An inductive limit switch has to watch the end of a gantry's stroke on a laser cutter. It looks sideways at the edge of the passing carriage, so an overrun can't strike it.

The switch is an M12 x 1 barrel, 40 mm long, with a lock nut. Its axis is horizontal, 49.5 mm above the top of a steel frame rail. Its face stands 4 mm from the carriage edge, which runs 15 mm inboard of the rail's outer face, and that gap must be adjustable. The rail is 150 mm high with an 8 mm wall and 12 mm corners, and its outer face is free. A cover leaves 48 mm outside that face. The only loads are vibration and a tug on the cable. 200 a year, two to a machine.

Switch and rail face lie in parallel planes, so a flat upright plate does the job with no bend. It is laser-cut from 6 mm S235 and zinc-plated.

The plate is 30 mm wide and 121.5 mm high. Two M5 screws, 23 mm apart, hold it to the rail's outer face. The upper one is 22 mm below the rail's top, clear of the 12 mm corner, and two screws stop the plate from turning.

The switch screws straight into an M12 x 1 thread in the plate. Six millimetres gives six turns, enough to carry a light barrel, and turning the barrel sets the 4 mm gap before the lock nut is tightened. The switch sits 71.5 mm above the upper screw, so I chose 6 mm for stiffness as much as for thread. The barrel ends 29 mm outside the rail, inside the cover.

CAD program (build123d, mm):

```python
"""Y switch plate. z runs up from the floor, with the rail's top at 690, and y outward from the rail's outer face."""

from build123d import *

FRONT = (1, 0, 0)
FAR = (0, 1, 0)
ON_BASE = (Align.CENTER, Align.CENTER, Align.MIN)
CLEAR = {3: 3.4, 4: 4.5, 5: 5.5, 6: 6.6, 8: 9, 10: 11}
TOP_RAIL_Z, TOP_RAIL_H = 540, 150
RAIL_TOP = TOP_RAIL_Z + TOP_RAIL_H
PAD_T = 10
GROUT_T = 2
HGH20 = (44, 77.5, 30, 4.6, 32, 36, 5)
PAD_TOP = RAIL_TOP + GROUT_T + PAD_T
CARRIAGE_Z = PAD_TOP + HGH20[2]
PLATE_T = 15
SWITCH_D = 12
Y_SWITCH_PLATE, Y_SWITCH_SCREW_Z = (30, 6), (645, 668)


def listed(value):
    return value if isinstance(value, (list, tuple)) else [value]


def facing(point, way, x=None):
    """The place at a point whose z points that way."""
    return Location(Plane(point, x or (FAR if abs(way[0]) > 0.9 else FRONT), way))


def seats(way, xs, ys, zs):
    """A grid of places that face one way."""
    return [facing((x, y, z), way) for y in listed(ys) for x in listed(xs) for z in listed(zs)]


def pair(span, middle=0):
    return [middle - span / 2, middle + span / 2]


def on(homes, places):
    """The places, carried along by each home."""
    return [home * at for home in listed(homes) for at in listed(places)]


def raised(places, height):
    return on(places, Pos(0, 0, height))


def boss(d, z0, z1, places=Pos(), mode=Mode.ADD):
    with Locations(*raised(places, z0)):
        Cylinder(d / 2, z1 - z0, align=ON_BASE, mode=mode)


def drill(d, depth, places):
    boss(d, -depth, 0, places, Mode.SUBTRACT)


def outline(points, plane=Plane.XY):
    """A polygon, anticlockwise; a third number rounds that corner."""
    with BuildSketch(plane) as sketch:
        Polygon(*[p[:2] for p in points], align=None)
        for p in points:
            if len(p) > 2:
                fillet(sketch.vertices().sort_by_distance(p[:2])[0], p[2])
    return sketch.sketch


def plate(xs, ys, r, plane=Plane.XY):
    return outline([(xs[0], ys[0], r), (xs[1], ys[0], r), (xs[1], ys[1], r), (xs[0], ys[1], r)], plane)


Y_SWITCH_Z = CARRIAGE_Z + PLATE_T / 2
Y_SWITCH_SEATS = seats(FAR, 0, Y_SWITCH_PLATE[1], Y_SWITCH_SCREW_Z)

width, t = Y_SWITCH_PLATE
with BuildPart() as holder:
    extrude(plate(pair(width), (Y_SWITCH_SCREW_Z[0] - 12, Y_SWITCH_Z + width / 2), 4, Plane.XZ), -t)
    drill(CLEAR[5], t, Y_SWITCH_SEATS)
    drill(SWITCH_D, t, seats(FAR, 0, t, Y_SWITCH_Z))  # M12 x 1

result = holder.part
```
